An autosampler's needle carriage runs on a rail across the case, and this part carries the rail. From the middle of the case's lower front edge, the side walls' inner faces are at x = ±221, with M3 clearance holes at y = 247, z = 251 and 301. The rail, 12 mm wide and 8 mm thick, has its back at y = 235 and its centre at z = 243. It runs from x = -60 to 195 and takes M3 screws at x = -40, 35, 85 and 185. The drive motor's bracket takes M3 screws at x = 26.5, z = 267 and 291. The needle works 65 mm in front of the rail's back and pushes with 15 N. The drive can push 115 N sideways when the carriage meets its stop. One per system, 800 a year.

One channel of 1.5 mm galvanised DX51D spans the case. It is laser-cut, with a 22 mm flange bent back at each end, and stays uncoated because it is hidden. Each flange has two M3 threads 50 mm apart, so the ends can't turn on their screws.

The upright web is 80 mm high, from z = 236 to 316, and takes both the rail and the motor bracket. In that direction it hardly bends: 15 N at mid-span gives about 1 MPa. Twist matters more, since 15 N at 65 mm is about 1 N m and flat sheet is soft in twist. The rail, screwed on at four points, stiffens the web over its length and ends only 26 mm from the right end.

Rail and bracket screws go into six clinch nuts behind 4.2 mm holes. The sheet alone would give three turns of thread, too few for a drive that runs against its stops.

The part in FreeCAD (millimetres):

```python
"""Sampler beam."""

import FreeCAD as App
import Part
from FreeCAD import Vector

SIDES = (-1, 1)

OPEN_WIDTH = 445
SHEET = 1.5
BEND = 1.5
FLANGE = 22
INSET = 12
BEAM_Y = 235
BEAM_Z = (236, 316)
RAIL_Z = 243
RAIL_HOLES = (-40, 35, 85, 185)
RAIL_SCREWS = [(x, RAIL_Z) for x in RAIL_HOLES]
CARRIAGE_AT = (139, BEAM_Y - 13, 267)
CARRIAGE = (66, 65, 40)
X_TRAVEL = (-100, 4)
NUT_AXIS = 12
MOUNT_X = CARRIAGE_AT[0] - CARRIAGE[0] / 2 + X_TRAVEL[0] - SHEET
MOUNT_SCREWS = [(MOUNT_X + 22, CARRIAGE_AT[2] + NUT_AXIS + s * 12) for s in SIDES]

width = OPEN_WIDTH - 2 * SHEET
height = BEAM_Z[1] - BEAM_Z[0]


def rounded_box(length, y, radius):
    """A box from y backwards, its two upright front edges rounded."""
    box = Part.makeBox(length, FLANGE, height, Vector(-length / 2, y, BEAM_Z[0]))
    edges = [
        e for e in box.Edges
        if e.BoundBox.ZLength > height / 2 and e.BoundBox.YMax < y + FLANGE / 2
    ]
    return box.makeFillet(radius, edges)


# An upright panel with its face at BEAM_Y and two tapped flanges
inside = rounded_box(width - 2 * SHEET, BEAM_Y + SHEET, BEND)
beam = rounded_box(width, BEAM_Y, BEND + SHEET).cut(inside)

flange_holes = [
    Part.makeCylinder(
        3 / 2, OPEN_WIDTH, Vector(-OPEN_WIDTH / 2, BEAM_Y + INSET, z), Vector(1, 0, 0)
    )
    for z in (BEAM_Z[0] + 15, BEAM_Z[1] - 15)
]
face_holes = [
    Part.makeCylinder(
        4.2 / 2, 4 * SHEET, Vector(x, BEAM_Y - 2 * SHEET, z), Vector(0, 1, 0)
    )
    for x, z in RAIL_SCREWS + MOUNT_SCREWS
]

result = beam.cut(flange_holes + face_holes)
Part.show(result)
```
